- Top front cover of a pool robot; people lift the robot by its front lip. 30,000 a year.
- Datum, mm: x from the centre plane, y rearward from mid-length, z from the ground.
- 3.5 mm screws from below: (±103, −163), seat z 179.5; (±118, −107), seat z 172.
- Seam with the nose: z 187 at y −184, 168 at −153, 156.5 at −110. The lid starts at y −95.
- Trim, a blue arc, reaching back to y −36, screwed at (±45, −56), z 207.5. Air leaves through its two vents, 28 wide, at x ±20.
- Grip bar, 2.9 mm screws: (±18, −180.5, 193.2), (±54, −178.4, 191.7).
- Outlet grille, 59.4 across, at (0, −107).
- 25 mm button at (−90, −125), its 34 mm seal pressed at z 200. M22 charging socket at (90, −125). Their screws: (±74.5, −109.5), (±105.5, −140.5), z 190.
- Strap 9 × 2.4 at (90, −105).
- 150 N upward at y −178. Sun, chlorine.

This cover is skin and handle, and carries trim, button and charging socket, so I make it one moulded shell of ASA, which stands sun and pool water. The wall is 2.5 mm under a shallow dome.

The lift acts at y −178, ahead of the front screws at −163, and tips the deck about the rear ones at −107. The front pair therefore takes 150 × 71 / 56 = 190 N, or 95 N each. Their bosses hang straight from the shell and are 7.4 mm across at the tip.

All bosses point down, the way the mould opens, and narrow by 0.75° a side. Behind y −95 the shell narrows to a tongue, which steps down at about y −65 for the trim. It has two cups for the trim's screws, and a rib across each corner where it joins the deck. Under the button hangs a ring that ends at z 200 and presses the seal. The outlet hole is 61 mm, which leaves 0.8 mm round the grille.

The model, in FreeCAD:

```python
"""Deck. The front deck, whose lip is the carrying handle."""

import math
import FreeCAD as App
import Part
from FreeCAD import Vector

WALL, SEAM, LEAST_DRAFT = 2.5, 0.4, 0.55
CORNER_R = 1.2
ROOT_R = 0.8
DECK_END = -95
DECK_LINE = -127
DECK_SEAM = [(-200, 198), (-184, 187), (-168, 176), (-153, 168), (-131, 160), (-110, 156.5), (-70, 156.2)]
NOSE = [
    [(0, -202, 105), (50, -200, 105), (90, -195, 105), (113, -183, 105), (128, -163, 105), (137, -133, 105), (143, -95, 105), (145, -30, 105)],
    [(0, -189, 200), (48, -187, 200), (84, -182, 200), (105, -172, 200), (120, -155, 200), (130, -130, 200), (136, -95, 200), (138, -30, 200)],
]
DECK_CREASE = (199, 198, 195, 190, 182, 172, 166, 166)  # heights on the nose's wall at which the deck leans in
DECK = [
    [(0, -179, 210), (46, -177, 209), (80, -172, 206), (99, -163, 203), (114, -149, 197), (124, -127, 188), (129, -95, 184), (131, -30, 184)],
    [(0, -172, 217), (42, -170, 215), (73, -165, 212), (90, -157, 209), (105, -144, 205), (115, -124, 200), (119, -95, 197), (121, -30, 197)],
    [(0, -158, 226), (32, -156, 226), (52, -152, 226), (62, -145, 226), (68, -136, 226), (72, -120, 226), (73, -95, 226), (74, -30, 226)],
]
ROOF_Y, ROOF_Z, ROOF_R, PLATEAU_H = -95, 218, 540, 4.5
PLATEAU = [(0, -163), (68, -158), (74, -124), (88, -99), (88, -20)]
ARC_FRONT = (-65, -73)
ARC_REAR = (-39, -50)
ARC_X = 82
VENT_X, VENT_L = 20, 28  # the blue arc's grooves are open here, at the top of the shells, and let the air out
GRIP_X, GRIP_LIP, GRIP_BOW, GRIP_SCREW_X, GRIP_SEAT = 72, (-187.8, 190), (4.2, -3), (-54, -18, 18, 54), (7, 3.4)  # the inner edge of the deck's lip in the middle, its shift at the ends, and a screw's seat from it
OUTLET_Y = -107
OUTLET_D = 61
GRILLE_TOP = 220
PAD_X, PAD_Y, BUTTON_PAD_Z, PORT_PAD_Z = 90, -125, 213.5, 217
BUTTON_D = 25
TETHER_Y = -105
PORT_THREAD = 22
TOWER_X = 103
TOWER_Y = 163
EAR_Z = 177
DECK_SCREW, DECK_SCREW_Z = (118, -107), 172
ARC_SCREW, ARC_SEAT_Z = (45, -56), 207.5
POD_Z = 200
POD_EAR_Z = 190
POD_EAR = 15.5
PILOT = {2.2: 1.7, 2.9: 2.2, 3.5: 2.7, 4.2: 3.3}  # cored holes for tapping screws
CLEAR = {2.2: 2.5, 2.9: 3.3, 3: 3.3, 3.5: 3.9, 4.2: 4.6}


def lean(height, draft=1.0):
    return abs(height) * math.tan(math.radians(draft))


def both(x, y):
    return [(x, y), (-x, y)]


def block(x0, x1, y0, y1, z0, z1):
    return Part.makeBox(x1 - x0, y1 - y0, z1 - z0, Vector(x0, y0, z0))


def peg(at, d, z0, z1, draft=0.75):
    """A boss or a core pin along z: d across at z0, narrowing toward z1 by its draft."""
    base, way = Vector(*at, z0), Vector(0, 0, math.copysign(1, z1 - z0))
    if not draft:
        return Part.makeCylinder(d / 2, abs(z1 - z0), base, way)
    return Part.makeCone(d / 2, d / 2 - lean(z1 - z0, draft), abs(z1 - z0), base, way)


def oblong(length, width, z, at=(0, 0)):
    (x, y), a, b = at, length / 2, width / 2
    corners = [(x - a, y - b), (x + a, y - b), (x + a, y + b), (x - a, y + b), (x - a, y - b)]
    return Part.makePolygon([Vector(*corner, z) for corner in corners])


def slab(at, length, width, z0, z1, draft=1.0):
    """A rib: full size at z0, narrowing toward z1 by its draft."""
    less = lean(z1 - z0, draft)
    return Part.makeLoft([oblong(length, width, z0, at), oblong(length - 2 * less, width - 2 * less, z1, at)], True, True)


def turned(profile):
    """A body of revolution about z from its corners: (r, z)."""
    corners = [Vector(r, 0, z) for r, z in profile]
    face = Part.Face(Part.makePolygon(corners + corners[:1]))
    return face.revolve(Vector(0, 0, 0), Vector(0, 0, 1), 360)


def nearest(edges, *points):
    """The edge that passes closest to each point."""
    return [min(edges, key=lambda e: e.distToShape(Part.Vertex(*at))[0]) for at in points]


def spline(points, **options):
    curve = Part.BSplineCurve()
    curve.interpolate(Points=points, **options)
    return curve.toShape()


def blend(points, trims):
    """A closed outline through corners, each eased over its trim: a length, or under 1 a share of its two sides."""
    points, edges = [Vector(*p) for p in points], []

    def step(i, j):
        way = points[j % len(points)] - points[i]
        return points[i] + way * (trims[i] if trims[i] < 1 else trims[i] / way.Length)

    for i, corner in enumerate(points):
        if trims[i]:
            curve = Part.BezierCurve()
            curve.setPoles([step(i, i - 1), corner, step(i, i + 1)])
            edges.append(curve.toShape())
        edges.append(Part.makeLine(step(i, i + 1), step((i + 1) % len(points), i)))
    return Part.Wire(edges)


def shifted(points, by):
    """The corners of a line that runs beside the given one, to its left."""
    corners, out = [Vector(p[0], p[1], 0) for p in points], []
    ways = [(b - a).normalize() for a, b in zip(corners, corners[1:])]
    for i, corner in enumerate(corners):
        a, b = ways[max(i - 1, 0)], ways[min(i, len(ways) - 1)]
        moved = corner + Vector(-(a + b).y, (a + b).x, 0) * (by / (1 + a.dot(b)))
        out.append((moved.x, moved.y, *points[i][2:]))
    return out


def mirrored(half):
    """A whole outline from its half, which ends on the centre plane."""
    return [*half, *((-p[0], *p[1:]) for p in half[-2::-1])]


def prism(wire, way):
    return Part.Face(wire).extrude(Vector(*way))


def pilot(at, d, z0, z1):
    """The cored hole for a tapping screw that enters at z0, with its lead-in."""
    r, way = PILOT[d] / 2 + 0.05, math.copysign(1, z1 - z0)
    profile = [(0, z0), (r + 0.4, z0), (r, z0 + 0.4 * way), (r - lean(z1 - z0, LEAST_DRAFT), z1), (0, z1)]
    return turned(profile).translated(Vector(*at, 0))


def hole(at, d, z0, z1):
    return peg(at, d, z0, z1, 0)


def ring(half):
    """A plan outline round the nose, closed behind."""
    points = [Vector(*p) for p in mirrored(half[::-1])]
    return Part.Wire([spline(points, Parameters=[float(i) for i in range(len(points))]), Part.makeLine(points[-1], points[0])])


def inside(half, inset, drop=0.0):
    whole = shifted(mirrored(half[::-1]), -inset)
    return [(x, y + inset * (k == 0), z - drop) for k, (x, y, z) in enumerate(whole[:len(half)])][::-1]


def under(seam, drop=0.0):
    """All that lies below a seam, given in side view."""
    line = [Vector(-200, y, z) for y, z in shifted(seam, -drop)]
    a, b = line[0], line[-1]
    rest = Part.makePolygon([b, Vector(-200, 300, b.z), Vector(-200, 300, 0), Vector(-200, -300, 0), Vector(-200, -300, a.z), a])
    return prism(Part.Wire([spline(line), *rest.Edges]), (400, 0, 0))


def roof(rise):
    """The ball of which the deck's top is a part."""
    ball = Part.makeSphere(ROOF_R + rise)
    turn = App.Rotation(Vector(1, 0, 0), 90) * App.Rotation(Vector(0, 0, 1), -90)
    ball.Placement = App.Placement(Vector(0, ROOF_Y, ROOF_Z - ROOF_R), turn)
    return ball


def arc_outline(front, z):
    """The blue arc's rear edge, closed at y = front."""
    x, (middle, end) = ARC_X, ARC_REAR
    return blend([(x + 4, front, z), (x, end, z), (0, 2 * middle - end, z), (-x, end, z), (-x - 4, front, z)], (0, 17, 0.7, 17, 0))


def before_arc(shift):
    """All that lies in front of the blue arc; its rear face leans forward for draft."""
    middle, end = (y + shift + 1 for y in ARC_FRONT)
    a, b = Vector(100, end - 2, 198), Vector(-100, end - 2, 198)
    edge = Part.Arc(a, Vector(0, middle, 198), b).toShape()
    rest = Part.makePolygon([b, Vector(-100, -250, 198), Vector(100, -250, 198), a])
    return prism(Part.Wire([edge, *rest.Edges]), (0, -2, 40))


def deck_body(depth):
    """The deck with its raised middle, and the pads of button and charging port."""
    low, high = NOSE
    crease = [tuple(Vector(*a) + (Vector(*b) - Vector(*a)) * ((z - a[2]) / (b[2] - a[2]))) for a, b, z in zip(low, high, DECK_CREASE)]
    rings = [inside(half, depth * inset, depth * drop) for half, inset, drop in zip((low, crease, *DECK), (1, 1, 0.85, 0.65, 0.5), (0, 0.25, 0.55, 0.8, 0.9))]
    outline = mirrored(PLATEAU[::-1])[::-1]
    raised = Part.makeLoft([blend([(*q, z) for q in shifted(outline, by + 1.4 * depth)], (0, 8, 8, 18, 0.6, 18, 8, 8, 0)) for z, by in ((206, -6), (226, 14))], True, True)
    raised = raised.common(roof(PLATEAU_H - depth)).common(before_arc(-depth))
    body = Part.makeLoft([ring(half) for half in rings], True, True)
    body = body.common(roof(-depth)).fuse(raised)
    for x, z in ((-PAD_X, BUTTON_PAD_Z), (PAD_X, PORT_PAD_Z)):
        body = body.fuse(peg((x, PAD_Y), 31 - depth + 2 * lean(z - 201, 14), 201 - depth, z - depth, 14))
    return body.removeSplitter()


def deck_plan():
    """The deck seen from above, with the tongue that carries the blue arc."""
    tongue = prism(arc_outline(DECK_END - 5, 100), (0, 0, 150))
    return block(-200, 200, -250, DECK_END, 100, 250).fuse(tongue).removeSplitter()


def skin_z(body, at):
    """The height of a body's top over a point."""
    line = Part.makeLine(Vector(*at, 0), Vector(*at, 300))
    return max(v.Z for v in body.common(line).Vertexes)


def hung_boss(room, at, screw, z):
    """A screw boss that hangs from a shell's inside down to z, and its cored hole."""
    top, d = skin_z(room, at), 2 * screw + 0.4
    return peg(at, d + 2 * lean(top + 8 - z, 0.75), top + 8, z), pilot(at, screw, z, min(top - 1, z + 11 * PILOT[screw]))


def pad_screws(side):
    """The two screws of the button's pod (-1) or of the charging socket (1)."""
    return [(side * (PAD_X - s * POD_EAR), PAD_Y + s * POD_EAR) for s in (1, -1)]


def on_lip(x, y=0.0, z=0.0):
    """A point so far from the inner edge of the deck's lip."""
    bow = (x / GRIP_X) ** 2
    return x, GRIP_LIP[0] + bow * GRIP_BOW[0] + y, GRIP_LIP[1] + bow * GRIP_BOW[1] + z


def grip_seats():
    return [((x, y), z) for x, y, z in (on_lip(x, *GRIP_SEAT) for x in GRIP_SCREW_X)]


def arc_cup(at, depth):
    """The cup in the deck that takes a boss of the blue arc: its outside, or the room in it."""
    return peg(at, 11.4 - 2 * depth, 215 + 3 * depth, ARC_SEAT_Z - 2 + depth)


def vent(at):
    """The opening under one of the blue arc's vents, with round corners."""
    (x, y), a, b = at, VENT_L / 2 + 1, ARC_REAR[0] - ARC_FRONT[0] - 3
    opening = block(x - a, x + a, y - b, y + b, 205, 225)
    return opening.makeFillet(3, [e for e in opening.Edges if e.BoundBox.ZLength > 10])


def mirror_of(shape):
    return shape.mirror(Vector(0, 0, 0), Vector(1, 0, 0))


deck, room, button, port = deck_body(0), deck_body(WALL), (-PAD_X, PAD_Y), (PAD_X, PAD_Y)
bosses = [hung_boss(room, at, 3.5, EAR_Z + WALL) for at in both(TOWER_X, -TOWER_Y)] + [hung_boss(room, at, 3.5, DECK_SCREW_Z) for at in both(*DECK_SCREW)]
bosses += [hung_boss(room, at, 2.9, z) for at, z in grip_seats()] + [hung_boss(room, at, 2.9, POD_EAR_Z) for at in pad_screws(1) + pad_screws(-1)]

hollow = room.cut([boss for boss, _ in bosses] + [arc_cup(at, 0) for at in both(*ARC_SCREW)])
hollow = hollow.cut([slab(at, 64, 1.9, 222, 203, LEAST_DRAFT) for at in both(ARC_X - 6, DECK_END - 2)])  # ribs across the corners of the tongue
hollow = hollow.cut(peg(button, 34.4, 216, POD_Z).cut(peg(button, 29.6, POD_Z, 217)))  # the ring that clamps the button's seal

p = deck.cut(hollow)
p = p.cut(under(DECK_SEAM, -SEAM / 2))
p = p.common(deck_plan())
line = block(PAD_X + 19, 150, DECK_LINE - SEAM / 2, DECK_LINE + SEAM / 2, 150, 220).cut(deck.translated(Vector(-0.3, 0, -0.3)))  # the fine seam down each corner
p = p.cut([line, mirror_of(line)])
r = OUTLET_D / 2
outlet = turned([(0, 200), (r, 200), (r, GRILLE_TOP + 0.3), (r + 6, GRILLE_TOP + 3.3), (0, GRILLE_TOP + 3.3)])
p = p.cut(outlet.translated(Vector(0, OUTLET_Y, 0)))
tether = block(PAD_X - 4.7, PAD_X + 4.7, TETHER_Y - 1.45, TETHER_Y + 1.45, 200, 220)
p = p.cut([hole(button, BUTTON_D + 0.5, POD_Z, 220), hole(port, PORT_THREAD + 0.5, PORT_PAD_Z - 4, 220), tether])
p = p.cut([vent(at) for at in both(VENT_X, ARC_REAR[0])])  # under the blue arc's vents
p = p.cut([cored for _, cored in bosses] + [arc_cup(at, 2) for at in both(*ARC_SCREW)])
p = p.cut([hole(at, CLEAR[2.9], 200, 215) for at in both(*ARC_SCREW)])
p = p.makeFillet(CORNER_R, nearest(p.Edges, (0, ARC_FRONT[0], ROOF_Z - 1), (0, ARC_FRONT[0] - WALL, ROOF_Z + 1.5)))  # both corners of the step under the blue arc
p = p.makeFillet(ROOT_R, nearest(p.Edges, (PAD_X - 14, PAD_Y, PORT_PAD_Z - WALL), *((x, y + dy, ROOF_Z - 2) for x, y in both(ARC_X - 19, DECK_END - 2) for dy in (-1, 1))))

result = p
Part.show(result)
```
